A permanent-magnet rotor for 5,000 rpm needs spare metal at each end that can be drilled away to balance it, and something to stop its magnets sliding endwise. The shaft is 25.04 mm across there; at the front, 8 mm is free between a 31 mm shaft collar and the end of the magnets, which lie between 20 and 27 mm from the axis, while the bare winding begins 28.3 mm from the axis and needs at least 3 mm of air. Two go into every motor, 3,000 a year.

Magnetic steel here would lead flux from one pole to the next past the ends of the magnets. Stainless 303 is not magnetic and cuts freely, so a plain ring is turned and bored from bar in one chucking.

The 8 mm width fills the gap at the front, and the same ring serves the rear. At 49 mm across, it leaves 28.3 - 24.5 = 3.8 mm of air to the winding and still backs the inner 4 mm of the magnets' end faces, enough to stop them. The bore is 25.1 mm, which leaves 0.03 mm all round for glue, so fitting the ring puts no stress on the shaft. All edges have 0.5 mm chamfers.

The model, in build123d:

```python
"""Balance ring."""

from build123d import *

lead_in = 0.5
core_bore = 25
ring_width = 8
ring_bore = core_bore + 0.1
ring_d = 49  # the bare rings keep an insulating air gap to the winding heads


def ring_section(bore, outside, length, edge=0.0):
    with BuildSketch(Plane.XZ) as sketch:
        with Locations((bore / 2, 0)):
            Rectangle((outside - bore) / 2, length, align=Align.MIN)
        if edge:
            chamfer(sketch.vertices(), edge)
    return sketch.sketch


with BuildPart() as ring:
    revolve(ring_section(ring_bore, ring_d, ring_width, lead_in), Axis.Z)

result = ring.part
```
